A 750 W servo drives a robot's waist by a toothed belt, and needs a mount that also sets the belt's tension. Origin: the motor's axis, with y pointing away from the waist.

The servo hangs through a 103 mm hole in a machined deck. Its face has a 50 mm pilot and four M5 threads on a 76 mm circle, at 45° to the axes. The deck has M5 threads at x ±50, y −28 and y +34. A wall stands at y −44. A hood leaves 62 mm to each side, and its two bosses, at x ±46, begin at y +47. The belt runs 27 mm above the deck and pulls toward the waist with 240 N at peak. About 1 mm of travel each way takes up the belt's tolerance. 25 a year.

A flat plate does the whole job: it bridges the hole in the deck, carries the servo hanging below it and slides to tighten the belt. I cut it by laser from 5 mm stainless, which needs no coating under the sliding faces, and tumble the edges.

The outline is 116 × 86 mm, from y −42 to +44. The four deck slots are 5.5 mm wide and 8 mm long, which allows their M5 screws 1.5 mm each way along y; at the ends of that travel the plate still clears the wall by 0.5 mm and the hood's bosses by 1.5 mm.

The peak pull of 240 N, 27 mm up, tips the plate with 6.5 N m. Over screws 62 mm apart that is about 105 N, little for two M5. The pilot hole is 50.3 mm, a loose fit, because the slots set the motor's place anyway.

The part in FreeCAD (millimetres):

```python
"""J1 motor plate."""

import math
import FreeCAD as App
import Part
from FreeCAD import Vector

CLEAR = {2: 2.4, 3: 3.4, 4: 4.5, 5: 5.5, 6: 6.6, 8: 9, 12: 14}
MOTOR_PLATE_T = 5
PILOT = 50
PCD = 76
SCREW = 5


def polar(radius, angle):
    return radius * math.cos(math.radians(angle)), radius * math.sin(math.radians(angle))


def oblong(x0, x1, y0, y1, radius, height):
    box = Part.makeBox(x1 - x0, y1 - y0, height, Vector(x0, y0, 0))
    corners = [e for e in box.Edges if e.BoundBox.ZLength > height / 2]
    return box.makeFillet(radius, corners)


def slot(x, y, centres, width, height):
    """A slot along Y."""
    r, h = width / 2, centres / 2
    wire = Part.Wire([
        Part.LineSegment(Vector(x + r, y - h, 0), Vector(x + r, y + h, 0)).toShape(),
        Part.Arc(Vector(x + r, y + h, 0), Vector(x, y + h + r, 0), Vector(x - r, y + h, 0)).toShape(),
        Part.LineSegment(Vector(x - r, y + h, 0), Vector(x - r, y - h, 0)).toShape(),
        Part.Arc(Vector(x - r, y - h, 0), Vector(x, y - h - r, 0), Vector(x + r, y - h, 0)).toShape(),
    ])
    return Part.Face(wire).extrude(Vector(0, 0, height))


outline = (-58, 58, -42, 44, 6)
slots = [(x, y) for x in (-50, 50) for y in (-28, 34)]
screw = 5

plate = oblong(*outline, MOTOR_PLATE_T)
tools = [Part.makeCylinder(PILOT / 2 + 0.15, MOTOR_PLATE_T)]
tools += [slot(x, y, 2.5, CLEAR[screw], MOTOR_PLATE_T) for x, y in slots]
for k in range(4):
    x, y = polar(PCD / 2, 45 + 90 * k)
    tools.append(Part.makeCylinder(CLEAR[SCREW] / 2, MOTOR_PLATE_T, Vector(x, y, 0)))

result = plate.cut(tools)
Part.show(result)
```
